- Shows through a window in a relay's top whether the contacts have switched over.
- Datum: its rocking axis, in the relay's middle plane; x forward, z up.
- Bearings: slots 1.06 mm wide, open at the top, in 0.9 mm ribs at y = ±4.4.
- Drive: the lower edge of a moving wall, 0.8 mm thick, at x = −3.7, z = 5.4, reachable at y = ±7.8 to ±8.6. At z = 6.2 it moves 0.51 mm rearward. It comes down from above at assembly.
- Window: 1.2 × 3.1 mm, centred at x = −1.2, y = 5.4. It must be clear at rest and covered after switching.
- A clear roof lies at z = 22.7; side walls are 18.1 mm apart. The front wall is at x = 1.35 under the roof.
- A block on the moving wall reaches forward to x = −1.4 at rest, from z = 8.3 to 13.6 and y = 2.5 to 8.6.
- A fixed wall, 10.6 mm wide, stands in front of the axis up to z = 0.7.
- Floor pockets 2.6 mm wide at y = ±7.25, from x = −0.15 to 1.47 and from z = −6.1 to −6.8, can limit the swing.
- Live contacts nearby: V-0. 1,000,000 a year.

Half a millimetre of drive has to become a visible movement, so the flag is a lever. It is driven 6.2 mm above its axis and shows its tip at 22.4 mm, 3.6 times as far out. After play in drive and bearings the tip moves about 1.3 mm. At rest it stands 0.25 mm clear of the window, and then it covers nearly all of it.

Glass-filled PBT is stiff enough at 0.9 mm and insulates beside the contacts. The shape is a portal: two legs 11.3 mm apart straddle the 10.6 mm wall, and 1 mm trunnions reach inward from them into the ribs. Feet 2.4 mm wide run in the floor pockets.

A fork on each side reaches back to the moving wall. Its keyhole has a short 0.9 mm neck, for little play, under a flared mouth that leads the wall in from above. One arm, 5 mm wide, rises off-centre to the window. The mould parts at the plate's rear face, through the trunnions. The keyholes run across its pull, so a slide on each side forms them.

The model, in CadQuery:

```python
"""Flag. The origin is the relay's, not the rocking axis, which lies at x = 11.1, z = 17."""

import cadquery as cq

DRAFT = 0.5
PLAY = 0.1
SIDES = (-1, 1)
PITCH = 4.4
COIL_X = -7
COMMON_X = COIL_X + 6.35
NO_X = COMMON_X + 6.3
NC_X = NO_X + 4.1
BLADE_T = 0.5
SHOULDER_Z = 12
FLOOR_Z = 10.9
RIB_T = 0.9
CONTACT_H = 0.75
LEAF_T = 0.2
LEAF_X = NC_X - BLADE_T / 2 - 2 * CONTACT_H - LEAF_T  # front face of the moving wall
FIN_T = 0.8
DRIVE_Z = 22.4
FIN_X = LEAF_X - FIN_T
FLAG_X, FLAG_T, FLAG_W, FLAG_Z = 11.1, 0.9, 17.7, (10.4, 39.4)  # FLAG_X is its rear face
FLAG_LEG, FORK_T, FORK_X, FORK_Z = 3.2, 0.85, 5.2, (20, 24)
FLAG_PAD = ((3.5, 8), (21.2, 22.6))  # y, z
FLAG_FOOT, FLAG_TIP_X = 2.4, (10.75, 12.2)
TRUNNION_D = 1
TRUNNION_Z = 17
FLAG_LEG_Y = (FLAG_W - FLAG_LEG) / 2
WINDOW = (9.9, 5.4)
WINDOW_W = 5


def mirrored(half):
    """The corners (u, v) of a symmetric outline, from its right half."""
    return half + [(-u, v) for u, v in reversed(half)]


def block(x, y, z):
    """A box between two limits each way."""
    (x0, x1), (y0, y1), (z0, z1) = sorted(x), sorted(y), sorted(z)
    return cq.Workplane("XY").box(x1 - x0, y1 - y0, z1 - z0, centered=False).translate((x0, y0, z0))


def span(width, middle=0):
    return middle - width / 2, middle + width / 2


foot, top = FLAG_Z
rear = cq.Workplane("YZ", origin=(FLAG_X, 0, 0))
sheet = (FLAG_X, FLAG_X + FLAG_T)
arm, gate = span(WINDOW_W, WINDOW[1]), FLAG_W / 2 - FLAG_LEG

# portal over the contacts, and the arm up to the window
opening = (
    rear.polyline(mirrored([(gate, foot), (gate, FORK_Z[0] - 2), (gate - 2, FORK_Z[0])]))
    .close()
    .extrude(FLAG_T)
)
flag = (
    block(sheet, span(FLAG_W), (FLOOR_Z + 0.2, FORK_Z[1]))
    .cut(opening)
    .union(block(sheet, arm, (FORK_Z[1], top)))
)
for side in SIDES:
    flag = flag.union(block(sheet, span(FLAG_FOOT, side * FLAG_LEG_Y), (foot, SHOULDER_Z)))

# two pads on its front
for side in SIDES:
    pad = block((FLAG_X, FLAG_X + FLAG_T + 0.3), [side * y for y in FLAG_PAD[0]], FLAG_PAD[1])
    flag = flag.union(pad.edges("|X").fillet(0.5))

# trunnions
for side in SIDES:
    trunnion = (
        cq.Workplane("XZ", origin=(FLAG_X, side * (gate + PITCH) / 2, TRUNNION_Z))
        .circle(TRUNNION_D / 2)
        .extrude((gate - PITCH + 2 * RIB_T) / 2, both=True)
    )
    flag = flag.union(trunnion)

# the tip that shows in the window
flag = flag.union(block(FLAG_TIP_X, arm, (top - FLAG_T, top)))

# forks
forks = (
    rear.center(0, sum(FORK_Z) / 2)
    .rarray(FLAG_W - FORK_T, 1, 2, 1)
    .rect(FORK_T, FORK_Z[1] - FORK_Z[0])
    .extrude(FORK_X - FLAG_X, taper=DRAFT)
)
flag = flag.union(forks)
flag = flag.edges("|Y").edges("<X").fillet(0.5)

# keyholes for the moving wall: a short close neck under a flared mouth
neck = (FIN_T + PLAY) / 2
keyhole = cq.Workplane("XZ", origin=(FIN_X + FIN_T / 2, 0, DRIVE_Z + 0.2))
bore = keyhole.circle(0.7).extrude(FLAG_W, both=True)
mouth = (
    keyhole.polyline(mirrored([(neck, 0), (neck, 0.65), (neck + 0.55, 1.45)]))
    .close()
    .extrude(FLAG_W, both=True)
)
flag = flag.cut(bore.union(mouth))

result = flag
```
